Four small brackets hold a battery panel behind a robot's trunk, two on each side, 138 mm apart in height. One design should serve all four places.

Origin: the centre of a 5.5 hole in the trunk's side plate, on its outer face; x outward, y to the rear. The side plate is 6 thick and can be reached from inside. The panel's front face is at y = 14. It is 4 thick, and its 5.5 hole is at x = 16. A rear cover crosses your piece from y = 8 to 11, with a notch 24 high.

Battery and panel weigh about 9.2 kg, with the battery's centre some 86 mm behind the panel's face. Allow three times that for the jolts of walking. Indoors; 40 a year.

The weight tips the panel back: 9.2 × 9.81 × 0.086 = 7.8 N m over 138 mm is 56 N, or 28 N for each bracket. With the jolts it is 84 N, and a quarter of the weight adds 68 N downward. A small solid block takes that easily, so I mill it from 6061 bar and save no weight in it.

It is 26 x 23 and 22 high, which leaves 1 mm above and below in the cover's notch. One M5 thread, 8 deep, faces the side plate. The other runs right through from the panel's side. The blind hole's drill stops about 3 mm short of the through one.

One screw to the side is enough, because the panel ties two brackets together and neither can turn. The block is the same above and below its middle, so turned over it fits the other side. The outer front corner is cut off at 45°.

The part in FreeCAD (millimetres):

```python
"""Plate lug. Drawn for the left, about its own screw into the side."""

import FreeCAD as App
import Part
from FreeCAD import Vector

METRIC = {3: (0.5, 3.4, 6.5, 5.5, 2.5), 4: (0.7, 4.5, 7.5, 7, 3), 5: (0.8, 5.5, 9.5, 8.5, 4),
          6: (1, 6.6, 11, 10, 5), 8: (1.25, 9, 14, 13, 6), 10: (1.5, 11, 17, 16, 8)}
X, Y = Vector(1, 0, 0), Vector(0, 1, 0)


def tap(at, axis, m, depth, through=False):
    """A thread at its major diameter; a blind one is drilled three pitches deeper."""
    pitch = METRIC[m][0]
    hole = Part.makeCylinder(m / 2, depth, at, -axis)
    if not through:
        hole = hole.fuse(Part.makeCylinder((m - pitch) / 2, depth + 3 * pitch, at, -axis))
    return hole


SIDE_X = (62, 68)
LUG_X = 84
LUG_Y = 60
BACK_Y = (74, 78)

outline = [(0, -9), (20, -9), (26, -3), (26, BACK_Y[0] - LUG_Y), (0, BACK_Y[0] - LUG_Y)]
corners = [Vector(x, y, -11) for x, y in outline]
p = Part.Face(Part.makePolygon(corners + corners[:1])).extrude(Vector(0, 0, 22))
p = p.cut(tap(Vector(0, 0, 0), -X, 5, 8))
p = p.cut(tap(Vector(LUG_X - SIDE_X[1], BACK_Y[0] - LUG_Y, 0), Y, 5, BACK_Y[0] - LUG_Y + 9, through=True))

result = p.removeSplitter()
Part.show(result)
```
